A robot's rear wheels sit on a beam that rocks about a pin running fore and aft. Two of these parts, one before and one behind the beam, hold the pin and pass its load into the box's floor. Datum: the centre line, the floor's upper face and the part's face toward the beam.

- Pin: 12 mm end, 39 mm above the floor. A shoulder bears on the face toward the beam, a 20 mm washer on the other; between them 3 mm.
- Floor: 2 mm steel sheet, limp on its own, held by side walls 243 mm out. M5 threads 60 and 200 mm to each side, 18 mm from the face, away from the beam.
- Other parts begin 228 mm out.
- Load: the pin lifts with 165 N, and 500 N on a jolt.
- 400 a year, dry rooms.

The pin pulls the middle of a thin floor upward, so this part is a rib as much as a bearing. It runs 225 mm to each side, almost across the box, and a folded foot with four screws ties it to the floor along that length.

Bending is greatest at the pin and fades toward the sides. The wall is therefore 62 mm high over the middle 80 mm and falls to 28 mm at its ends. If it alone spanned the 486 mm between the side walls, 500 N would give 500 x 486/4 = 60,750 N mm, about 36 MPa at the pin's hole, even without the foot's help.

It is 3 mm 5052, cut by laser and bent to a 5 mm inside radius. The foot points away from the beam, where a key reaches the screws. The pin's hole is reamed to 12 mm after folding, because the beam's position hangs on it.

CAD program (CadQuery, mm):

```python
"""Cross wall. The face toward the beam lies on y = 0, the foot on z = 0."""

import cadquery as cq

WHEEL_R = 125
SIDES = (1, -1)  # left, right
CLEAR = {3: 3.4, 4: 4.5, 5: 5.5, 6: 6.6, 8: 9}
SHEET = 2
WIDE_BEND = 5  # inside radius in 3 mm aluminium
FLOOR_Z = 84
INSIDE_Z = FLOOR_Z + SHEET
PIN_SPIGOT = 12
WALL_T, WALL_X, WALL_H, WALL_END_H, WALL_FOOT = 3, 225, 62, 28, 26
WALL_SCREWS = [(s * x, 18) for s in SIDES for x in (60, 200)]

bend = WALL_T + WIDE_BEND  # outside radius

outline = (
    cq.Workplane("XZ")
    .polyline([(-WALL_X, 0), (WALL_X, 0), (WALL_X, WALL_END_H), (40, WALL_H), (-40, WALL_H), (-WALL_X, WALL_END_H)])
    .close()
    .moveTo(0, WHEEL_R - INSIDE_Z)
    .circle(PIN_SPIGOT / 2)
    .extrude(-WALL_FOOT)
)
screws = cq.Workplane("XY").pushPoints(WALL_SCREWS).circle(CLEAR[5] / 2).extrude(WALL_T)

wall = (
    cq.Workplane("YZ")
    .moveTo(0, WALL_H)
    .lineTo(0, bend)
    .tangentArcPoint((bend, 0), relative=False)
    .lineTo(WALL_FOOT, 0)
    .lineTo(WALL_FOOT, WALL_T)
    .lineTo(bend, WALL_T)
    .tangentArcPoint((WALL_T, bend), relative=False)
    .lineTo(WALL_T, WALL_H)
    .close()
    .extrude(WALL_X, both=True)
    .intersect(outline)
    .cut(screws)
)

result = wall
```
